This single part joins soft tube to a female Luer lock port in disposable medical tubing sets; 500,000 are needed a year. Lengths run from the Luer tip.

- Socket: 6% taper, mouth 4.270 to 4.315 mm. The port enters up to 7.1 mm.
- Male cone: 3.925 to 4.027 mm at the tip, 7.5 mm or longer, bore 2.9 mm at most. The lock collar starts at 2.1 mm or beyond.
- Port hub 6.73 mm, lugs 7.83 mm across. They suit a two-start right-hand thread, root 8.0, crests 7.0, pitch 2.5, ribs up to 1.0 wide. Our shop forms inside pitches only up to 0.3 of the diameter.
- Tube: 6.35 mm bore, with a 5 mm tie.
- Passage 2 mm or wider, self-draining.
- 9 bar proof, 35 N pull, 150 N mm by gloved fingers.
- Ethanol, gamma sterilisation, visible liquid.

Ethanol, gamma rays and the need to see the liquid point to natural, radiation-stable polypropylene, injection moulded.

The cone is 3.96 mm at its tip and seats before the port can reach the pocket's floor at 8.4 mm. The shop's limit sets the pitch at 0.3 × 8.0 = 2.4 mm, off the nominal 2.5. Ribs only 0.8 mm wide absorb the drift, and they run into the floor so that the core can unscrew. Ten shallow flutes give the fingers grip, and hold the piece while that core turns.

At the other end, a 6.2 mm nose starts the tube and a sharp 8.4 mm crest stretches it 1.32 times. The 6.5 mm stem behind has about 6 mm of straight length for the tie.

The barb's bore, about 4.5 mm at its inner end, would break through the cone's 4.46 mm root. A funnel therefore narrows it to 2.4 mm behind the floor, without a step. Both bores taper towards that waist, so two pins can draw apart.

CAD program (FreeCAD, mm):

```python
"""Body."""

import math
import FreeCAD as App
import Part
from FreeCAD import Vector

LENGTH = 28.3
DRAFT = 0.5  # degrees a side, on the collar and in the barb's bore
ROOT_ROUND = 0.25  # inside corners
TIP_D = 3.96
LUER_TAPER = 0.06  # on the diameter
FLOOR_Z = 8.4  # the cone's length, from its tip to the collar's floor
TIP_ROUND = 0.2
COLLAR_D = 11.0
MOUTH_Z = 2.2  # the tip stands 2.1 or more past the collar, ISO 80369-7
BACK_Z = 9.9
COLLAR_ROUND = 0.6
FLUTES = 10
FLUTE_R = 3.0
FLUTE_DEPTH = 0.35
THREAD_D = 8.0
THREAD_CREST_D = 7.0
PITCH = 2.4  # nominally 2.5, but the mould forms a pitch of 0.3 d at most
STARTS = 2
LEAD = STARTS * PITCH
FLANK = 25
RIB_WIDTH = 0.8  # at its root, which leaves a crest of 0.3 or more
RIB_START_ANGLE = 10
RUN_IN = 42  # degrees of the turn over which a rib rises out of the lead-in
LEAD_IN = 0.5  # chamfer of the collar's mouth, at 45 degrees
OVERCUT = 0.05
RIB_SUNK = LEAD_IN + 2 * OVERCUT  # into the collar's wall, past the lead-in
STEM_D = 6.5
FLARE_D = 6.9
FLARE_LENGTH = 3.5
CREST_Z = 19.6
CREST_D = 8.4
NOSE_D = 6.2
NOSE_ROUND = 0.5
BARB_BORE = 4.8
TIP_BORE = 2.7  # 2.9 at most, ISO 80369-7
WAIST_D = 2.4  # level with the collar's floor
FUNNEL_Z = 11.0
FUNNEL_ROUND = 2.0

ORIGIN = Vector(0, 0, 0)
Z_AXIS = Vector(0, 0, 1)


def slope(angle):
    return math.tan(math.radians(angle))


def arc(centre, radius, start, end):
    """The short arc from start to end."""
    middle = centre + ((start - centre) + (end - centre)).normalize() * radius
    return Part.Arc(start, middle, end).toShape()


def profile_edges(points, rounds):
    """Edges through the points (r, z), with the corners in rounds filleted."""
    vectors = [Vector(r, 0, z) for r, z in points]
    edges = []
    start = vectors[0]
    for i in range(1, len(points) - 1):
        corner = vectors[i]
        radius = rounds.get(points[i])
        if radius is None:
            edges.append(Part.LineSegment(start, corner).toShape())
            start = corner
            continue
        back = (vectors[i - 1] - corner).normalize()
        ahead = (vectors[i + 1] - corner).normalize()
        half = back.getAngle(ahead) / 2
        setback = radius / math.tan(half)
        centre = corner + (back + ahead).normalize() * (radius / math.sin(half))
        arc_start, arc_end = corner + back * setback, corner + ahead * setback
        edges.append(Part.LineSegment(start, arc_start).toShape())
        edges.append(arc(centre, radius, arc_start, arc_end))
        start = arc_end
    edges.append(Part.LineSegment(start, vectors[-1]).toShape())
    return edges


def make_bore():
    """The passage, which narrows from both ends to its waist."""
    funnel = (BARB_BORE / 2 - (LENGTH - FUNNEL_Z) * slope(DRAFT), FUNNEL_Z)
    edges = profile_edges([(0, 0), (TIP_BORE / 2, 0), (WAIST_D / 2, FLOOR_Z), funnel,
                           (BARB_BORE / 2, LENGTH), (0, LENGTH), (0, 0)],
                          {funnel: FUNNEL_ROUND})
    return Part.Face(Part.Wire(edges)).revolve(ORIGIN, Z_AXIS, 360)


def make_rib():
    """One start of the lock thread. It runs right into the floor, so that its core can unscrew."""
    foot, crest = THREAD_D / 2 + RIB_SUNK, THREAD_CREST_D / 2
    path = Part.makeHelix(LEAD, FLOOR_Z + RIB_WIDTH - MOUTH_Z, foot)
    path.translate(Vector(0, 0, MOUTH_Z))
    foot_half = RIB_WIDTH / 2 + RIB_SUNK * slope(FLANK)
    crest_half = foot_half - (foot - crest) * slope(FLANK)
    section = Part.makePolygon([
        Vector(foot, 0, MOUTH_Z - foot_half),
        Vector(foot, 0, MOUTH_Z + foot_half),
        Vector(crest, 0, MOUTH_Z + crest_half),
        Vector(crest, 0, MOUTH_Z - crest_half),
        Vector(foot, 0, MOUTH_Z - foot_half),
    ])
    rib = Part.Wire(path).makePipeShell([section], True, True)

    # Run-in: a flat ramp from the collar's mouth to the crest
    ramp = Part.makeBox(crest - OVERCUT, foot, MOUTH_Z + PITCH / 2, Vector(0, -foot, 0))
    ramp.rotate(ORIGIN, Z_AXIS, RUN_IN)
    return rib.cut(ramp)


def make_plain_body():
    """The body with its lock thread plain, at the major diameter.

    The collar is longer by the overcut, to be faced off together with the ribs.
    """
    skirt_z = MOUTH_Z - OVERCUT
    back_edge = (COLLAR_D / 2, BACK_Z)
    skirt_edge = (COLLAR_D / 2 - (BACK_Z - skirt_z) * slope(DRAFT), skirt_z)
    lead_in = (THREAD_D / 2 + LEAD_IN + OVERCUT, skirt_z), (THREAD_D / 2, MOUTH_Z + LEAD_IN)
    wall_root = (THREAD_D / 2, FLOOR_Z)
    cone_root = ((TIP_D + LUER_TAPER * FLOOR_Z) / 2, FLOOR_Z)
    tip, nose, shoulder = (TIP_D / 2, 0), (NOSE_D / 2, LENGTH), (STEM_D / 2, CREST_Z)
    rounds = {back_edge: COLLAR_ROUND, tip: TIP_ROUND, nose: NOSE_ROUND,
              wall_root: ROOT_ROUND, cone_root: ROOT_ROUND, shoulder: ROOT_ROUND}

    # Flare, tangent to the stem, and the round at its foot
    flare_start = (STEM_D / 2, BACK_Z + FLARE_LENGTH)
    flare_rise = (FLARE_D - STEM_D) / 2
    flare_r = (flare_rise ** 2 + FLARE_LENGTH ** 2) / (2 * flare_rise)
    flare_centre = Vector(STEM_D / 2 + flare_r, 0, BACK_Z + FLARE_LENGTH)
    root_x = flare_centre.x - math.sqrt((flare_r - ROOT_ROUND) ** 2 - (FLARE_LENGTH - ROOT_ROUND) ** 2)
    root_centre = Vector(root_x, 0, BACK_Z + ROOT_ROUND)
    flare_end = flare_centre + (root_centre - flare_centre).normalize() * flare_r

    # Collar, cone, barb and stem; the barb's crest stays sharp
    edges = profile_edges([(root_x, BACK_Z), back_edge, skirt_edge, *lead_in, wall_root, cone_root, tip,
                           (0, 0), (0, LENGTH), nose, (CREST_D / 2, CREST_Z), shoulder, flare_start],
                          rounds)
    edges.append(arc(flare_centre, flare_r, Vector(flare_start[0], 0, flare_start[1]), flare_end))
    edges.append(arc(root_centre, ROOT_ROUND, flare_end, Vector(root_x, 0, BACK_Z)))
    body = Part.Face(Part.Wire(edges)).revolve(ORIGIN, Z_AXIS, 360)
    return body.cut(make_bore())


# Lock thread
rib = make_rib()
ribs = [rib.rotated(ORIGIN, Z_AXIS, RIB_START_ANGLE + i * 360 / STARTS) for i in range(STARTS)]
body = make_plain_body().fuse(ribs)

# Collar's mouth, faced off around the tip and rounded outside
facing = Part.makeCylinder(COLLAR_D, MOUTH_Z).cut(
    Part.makeCylinder((TIP_D + THREAD_CREST_D) / 4, MOUTH_Z))
body = body.cut(facing)
mouth_edge = [e for e in body.Edges
              if abs(e.CenterOfMass.z - MOUTH_Z) < 1e-4
              and isinstance(e.Curve, Part.Circle)
              and e.Curve.Radius > THREAD_D / 2 + RIB_SUNK]
body = body.makeFillet(COLLAR_ROUND, mouth_edge)

# Grip flutes, leaning with the collar's draft; a land lies on the x axis
flute_x = COLLAR_D / 2 - FLUTE_DEPTH + FLUTE_R
flute = Part.makeCylinder(FLUTE_R, 2 * BACK_Z, Vector(flute_x, 0, 0))
flute.rotate(Vector(flute_x, 0, BACK_Z), Vector(0, 1, 0), DRAFT)
body = body.cut([flute.rotated(ORIGIN, Z_AXIS, (i + 0.5) * 360 / FLUTES) for i in range(FLUTES)])

result = body
Part.show(result)
```
